The part closes the rear of a robot's hip drive, holds a support bearing and hangs the leg's next drive below. One design must suit left and right hips; four a year. Datum: joint face with the motor, z rearward, x down.
- Motor: 110 mm centring spigot, eight M4 screws from the front on a 118 mm circle at 22.5° + 45°k, reaching z = 8.
- Electronics and wires need 20 mm of depth inside.
- Bearing 25 x 42 x 9 mm, z = 22 to 31, up to 3.8 kN radially. A bracket arm passes at z = 32.
- Leg saddle: its rear face at z = 17, x = 62 to 74, with a groove 14 mm wide and 2 mm deep along the middle of its top for the drive's lowest rib, which reaches x = 63; at x = 68, M5 screws at y = ±11 and ±32, 6 mm dowels at ±21.5.
- Cable plugs need 21 x 9.5 mm ways at radius 49, 57° either side of down; the cable duct's M3 screw sits at radius 50, 41° from down.
- An 8 mm stop pin at radius 56, 26.5° either side of up.

Bearing seat and motor spigot must share one axis, so I mill the cup in one piece from 7075-T6 and bore both. The bore is 110 mm wide and 21 mm deep, which houses the electronics behind a 4 mm end wall.

That wall is too thin for a 9 mm bearing, so a 51 mm boss rises 6 mm from it and stops 1 mm short of the bracket arm. The bearing presses on its seat with only 3,800 / (42 × 9) = 10 MPa.

Below, the rear plate grows into an 8 mm thick foot that laps over the saddle. If the whole 3.8 kN went through its two dowels, they would press with 3,800 / (2 × 6 × 8) = 40 MPa; the screws just clamp. The M4 holes are blind and tapped 10 mm deep in the outer ribs.

Cable ways, duct threads and stop-pin holes are all cut on both sides of the centre line, so the same cup fits either hip.

The model, in CadQuery:

```python
"""Roll cup. Its joint face with the motor, the brief's z = 0, lies at z = 40 here."""

from math import acos, cos, degrees, radians, sin
import cadquery as cq

CANT = 18  # the hip pitch axes fall outward
ROLL_Y = -20
YAW_Z = -142
HIP_ROLL_MAX = 40
OVERRUN = 5
STATOR, BODY, RIB_CIRCLE = 110, 116, 118  # diameters of the small drive
RIBS, RIB_R, RIB_FILLET = 16, 4, 3.5
DRIVE_LEN = 40
PLUG_WAY = (21, 9.5)  # an oval hole that an XT60 plug passes; a slit grommet then shuts it
GRIP = 0.01  # on the seats of thin bearing rings
DOWEL_TIGHT, DOWEL_SLIP = 0.02, 0.03  # a reamed hole is this much under or over its dowel
ARM_R = 41
ROLL_CUP_TOP = 65
YAW_CUP_TOP = 68
SADDLE_H = 12
SADDLE_REAR = 37
HIP_DECK = YAW_Z + YAW_CUP_TOP
SADDLE_SCREWS, SADDLE_DOWELS = (-32, -11, 11, 32), (-21.5, 21.5)  # the dowels carry the leg
ROLL_SEAT, ROLL_BEARING_W, ROLL_BOSS_TOP = 42, 9, ROLL_CUP_TOP + 6  # the roll drive's rear bearing, a 6905
ROLL_STOP_R = 56
DUCT_R = 50
DUCT_ANGLE = 57
M4_PILOT, M4_PITCH = 3.3, 0.7
M5_CLEARANCE = 5.5


def polar(r, angle):
    return r * cos(radians(angle)), r * sin(radians(angle))


def rounds(spots, d, a, b):
    """Cylinders of diameter d from z = a to z = b."""
    return cq.Workplane("XY", origin=(0, 0, a)).pushPoints(spots).circle(d / 2).extrude(b - a)


def seat(d, mouth, end):
    """A bore with a lead-in chamfer."""
    lead = 0.5 if end > mouth else -0.5
    return (
        cq.Workplane("XZ")
        .polyline([(0, mouth), (d / 2 + 0.5, mouth), (d / 2, mouth + lead), (d / 2, end), (0, end)])
        .close()
        .revolve(360, (0, 0, 0), (0, 1, 0))
    )


ROLL_WAY_R = DUCT_R - 1


def roll_stop(side):
    """The dowel in the roll cup that meets the top of the bracket's rear arm."""
    return polar(ROLL_STOP_R, 180 + side * (CANT + HIP_ROLL_MAX + OVERRUN - degrees(acos((ARM_R + 4) / ROLL_STOP_R))))


foot, top, wall = -HIP_DECK - 0.2, ROLL_CUP_TOP, ROLL_CUP_TOP - 4
flange = SADDLE_REAR - ROLL_Y
row = -HIP_DECK - SADDLE_H / 2
stops = [roll_stop(1), roll_stop(-1)]
mount_ribs = [polar(RIB_CIRCLE / 2, 22.5 + 45 * k) for k in range(8)]

# The ribbed outline of the drive
ribs = (
    cq.Workplane("XY", origin=(0, 0, DRIVE_LEN))
    .polarArray(-RIB_CIRCLE / 2, 0, 360, RIBS)
    .circle(RIB_R)
    .extrude(flange - DRIVE_LEN)
)
ribbed = rounds([(0, 0)], BODY, DRIVE_LEN, flange).union(ribs).edges("|Z").fillet(RIB_FILLET)

# The rear wall, with the foot that takes the saddle
rear = (
    cq.Workplane("XY", origin=(0, 0, flange))
    .polyline([(30, -55), (foot, -38), (foot, 38), (30, 55)])
    .close()
    .extrude(top - flange)
    .union(rounds([(0, 0)], 127, flange, top))
    .edges("|Z").edges("<X").fillet(10)
    .edges("|Z").edges(">X").fillet(2)
)

part = (
    ribbed.union(rear)
    .union(rounds([(0, 0)], ROLL_SEAT + 9, top, ROLL_BOSS_TOP))
    .union(rounds(stops, 14.5, top, ROLL_BOSS_TOP))
    .cut(seat(STATOR, DRIVE_LEN, wall))
    .cut(rounds([(0, 0)], ROLL_SEAT - 3, wall, top))
    .cut(seat(ROLL_SEAT - GRIP, ROLL_BOSS_TOP, ROLL_BOSS_TOP - ROLL_BEARING_W))
    .cut(rounds(mount_ribs, 4, DRIVE_LEN, DRIVE_LEN + 10))
    .cut(rounds(mount_ribs, M4_PILOT, DRIVE_LEN + 10, DRIVE_LEN + 10 + 2 * M4_PITCH))
    .cut(rounds([(row, y) for y in SADDLE_SCREWS], M5_CLEARANCE, DRIVE_LEN, top))
    .cut(rounds([(row, y) for y in SADDLE_DOWELS], 6 + DOWEL_SLIP, DRIVE_LEN, top))
    .cut(rounds(stops, 8 - DOWEL_TIGHT, ROLL_BOSS_TOP, top - 0.5))
)
for angle in (-DUCT_ANGLE, DUCT_ANGLE):
    plug_way = (
        cq.Workplane("XY", origin=(0, 0, wall))
        .pushPoints([polar(ROLL_WAY_R, angle)])
        .slot2D(*PLUG_WAY, angle + 90)
        .extrude(top - wall)
    )
    part = part.cut(plug_way)
part = part.cut(rounds([polar(DUCT_R, way * (DUCT_ANGLE - 16)) for way in (1, -1)], 3, top, wall))

result = part
```
